- In a motor's holding brake, this piece ties the armature to the turning hub: it carries the torque without play and lifts the armature off when the brake is released.
- Datum: the shaft axis. Hub and armature lie face to face with the spring between them.
- Hub: four M4 screws on a 70 mm circle, at 0, 90, 180 and 270°. Its sleeve, 42 mm across, passes through the middle.
- Armature: four 4 mm rivets on the same circle, halfway between the screws. Screw and rivet heads are 7 mm across.
- Travel: 0.3 mm. With the armature attracted, up to 340 N of magnetic pull can remain at release. Every newton above that costs holding torque.
- Torque: 22 N m.
- A fixed tube of 96 mm bore surrounds it.
- 3,000 a year.

Sliding teeth would have play, so a flat ring does both jobs: stiff in its plane, soft across it. It is laser-cut from hardened spring strip, which needs neither a die nor later heat treatment at 3,000 a year.

The ring is 88 mm outside and 52 mm inside, clear of the sleeve by 5 mm. Screws and rivets alternate in eight 4.1 mm holes, so eight short spans bend when the armature moves. At 0.8 mm thick I estimate 1,500 N/mm, to be tested: 450 N at 0.3 mm, against 340 N of remaining pull.

Between the heads about 20.5 mm of each span is free. Bending it by 0.3 mm gives 3 × 206,000 × 0.8 × 0.3 / 20.5² = 350 MPa, which hardened spring steel bears for life.

The torque of 22 N m puts 22 / 0.035 / 4 = 157 N on each rivet, in the plane of the ring.

CAD program (CadQuery, mm):

```python
"""Brake spring."""

import math
import cadquery as cq

LEAF_T = 0.8
LEAF_D = 88
LEAF_BORE = 52
RIVET_CIRCLE = 70
RIVETS = 4
RIVET_HOLE_D = 4.1


def around(radius, count, start=0.0):
    """Places at even steps on a circle."""
    angles = [math.radians(start + 360 * k / count) for k in range(count)]
    return [(radius * math.cos(a), radius * math.sin(a)) for a in angles]


HUB_SCREWS, ARMATURE_RIVETS = around(RIVET_CIRCLE / 2, RIVETS, 90), around(RIVET_CIRCLE / 2, RIVETS, 180 / RIVETS)

leaf = (
    cq.Workplane("XY")
    .circle(LEAF_D / 2)
    .circle(LEAF_BORE / 2)
    .pushPoints(HUB_SCREWS + ARMATURE_RIVETS)
    .circle(RIVET_HOLE_D / 2)
    .extrude(LEAF_T)
)

result = leaf
```
